Twelve M8 countersunk screws sit round the rim of a robot's shoulder, their heads 0.5 mm under the surface. Please design the cover that keeps coolant and chips out of them and that a fitter can clear away by hand to reach them.

Measured from the rim's end face, its seat is Ø202 and 30 mm wide, with the screws 14 mm in. Behind the seat the rim rises to Ø206. In front, across a 1 mm gap, a Ø210 housing turns, so nothing may reach over that gap. The cover may stand up to 4 mm proud of the Ø206. People brush past it. We build 200 arms a year, with one of these on each.

A closed elastic ring needs no fastener and leaves no joint for coolant. I mould it in HNBR, which stands oil and water and doesn't crack in air while it is stretched. EPDM stays elastic too, but suits only coolant that is free of oil. Most watery coolants are emulsions of mineral oil, which swells EPDM, and 6% more volume is enough to undo the 2% by which the ring grips.

I mould the bore at Ø198, 2% under the seat, so that the ring grips by its own stretch. Pushing it back onto the Ø206 rim takes 4%, which hands can manage. Being closed, it must hang there before the joint is put together.

The width is the seat's full 30 mm: the step behind locates the ring, and its front edge ends at the gap. The section is 5 mm thick. Once stretched on, it stands about 3 mm proud of the rim, so both outer edges are rounded to 1.5 mm and a sleeve or rag slides over them.

The section is plain, without lips or undercuts, and comes easily out of a two-part mould.

The model, in OpenSCAD:

```openscad
// Shoulder band, moulded in HNBR. z = 0 is the rim's end face, and z points out of the rim, toward the housing that turns.

$fn = 360;

// The rim of a link: a spigot enters it and is held by radial screws under a band.
seat = 202;
band = 208;
band_wide = 30;

BAND_GRIP = 0.98;  // a band's bore as moulded, against its seat
bore = round(10 * BAND_GRIP * seat) / 10;
edge = 1.5;  // radius of the outer edges

// The section of a ring with rounded outer edges, from diameters.
module hoop(inner, outer, low, high, edge) {
    hull() {
        translate([inner / 2, low])
            square([(outer - inner) / 2 - edge, high - low]);
        for (y = [low + edge, high - edge])
            translate([outer / 2 - edge, y])
                circle(r = edge, $fn = 48);
    }
}

rotate_extrude()
    hoop(bore, band, -band_wide, 0, edge);
```
